- One of two facing bars on which oily engine valves slide, hanging by their 30 mm heads; 4 a year.
- Datum: upper end of the running edge. The track falls at 22°, and the last valve stops at 630 mm.
- The gap between the bars is 12 mm. Holders grip them in a 24 mm wide mouth.
- M4 screws come from outside, 10 mm below the edge, at 115, 240, 340, 497, 534 and 590 mm.
- An end stop between the bars is held by M4 bolts through both, at 648 and 663 mm, 10 mm down.
- Two 6 mm gate pins, from opposite sides, cross the gap at 553.5 and 570.5 mm, 13 mm down, and enter the far bar by 2.5 mm.
- Load: 21 valves of 80 g. Hands touch the bars.
- Guide bars begin 55 mm below the edge.

Thickness follows from the holders: (24 − 12)/2 = 6 mm. That also gives an M4 thread 1.5 diameters, so the six outside screws go straight into the bar, and no nut stands in the valves' way.

The load is only 21 × 0.08 × 9.81 = 16 N on the pair, so wear and rust matter more than strength. Bare stainless steel has no coating to rub off. A height of 20 mm puts the screw line in the middle and stays well above the guide bars.

The bar is 670 mm long, 7 mm past the last bolt. Both bars have both pin holes, 7 mm for a 6 mm pin: each pin passes through one bar and is caught by the other. The end stop's holes are plain 4.5 mm. With every hole alike, the same part serves left and right.

It is laser-cut, then drilled and tapped, and its edges are broken for hands.

The part in build123d (millimetres):

```python
"""Infeed carrying bar. The running edge is y = 0; x runs down the track, and the upper end is at x = -490."""

from build123d import *

CLEAR = {3: 3.4, 4: 4.5, 5: 5.5, 6: 6.6, 8: 9, 12: 13.5}
LOW = (Align.CENTER, Align.CENTER, Align.MIN)
CUT = Mode.SUBTRACT
INFEED_L = 490
INFEED_YOKES = (-375, -250, -150)
BAR_T = 6
BAR_H = 20
BAR_DROP = 55
BAR_BOLTS_Z = (-BAR_H / 2, -BAR_DROP - BAR_H / 2)
MOUTH_S = 7
GATE_S = 72
GATE_PITCH = 17
GATE_Z = -13
GATE_PIN_HOLE = 7
GATE_BLOCK_BOLTS = [(s, z) for s in (-28, 28) for z in BAR_BOLTS_Z]
INFEED_END = 180
END_STOP_BOLTS = (158, 173)


def disc(d, z0, z1, points=((0, 0),), mode=Mode.ADD, face=Location()):
    with Locations(*[face * Pos(p[0], p[1], z0) for p in points]):
        Cylinder(d / 2, z1 - z0, align=LOW, mode=mode)


def drill(face, points, d, depth):
    """Holes into a face, which is a place or a height."""
    disc(d, -depth, 0, points, CUT, face if isinstance(face, Location) else Pos(0, 0, face))


def flat(x0, x1, y0, y1, thick, *holes, corner=2):
    """A rectangular plate on z = 0; each set of holes is a diameter and its points."""
    with BuildPart() as plate:
        with BuildSketch():
            with Locations(((x0 + x1) / 2, (y0 + y1) / 2)):
                RectangleRounded(x1 - x0, y1 - y0, corner) if corner else Rectangle(x1 - x0, y1 - y0)
        extrude(amount=thick)
        for d, points in holes:
            drill(thick, points, d, thick)
    return plate.part


def track_bar(start, end, thick, tapped, *holes):
    return flat(start, end, -BAR_H, 0, thick, (4, [(s, -BAR_H / 2) for s in tapped]), *holes)


def infeed_bar(thick, *holes):
    return track_bar(-INFEED_L, INFEED_END, thick, {*INFEED_YOKES, MOUTH_S, *[GATE_S + s for s, _ in GATE_BLOCK_BOLTS]}, *holes)


result = infeed_bar(BAR_T, (GATE_PIN_HOLE, [(GATE_S + s * GATE_PITCH / 2, GATE_Z) for s in (-1, 1)]), (CLEAR[4], [(s, -BAR_H / 2) for s in END_STOP_BOLTS]))
```
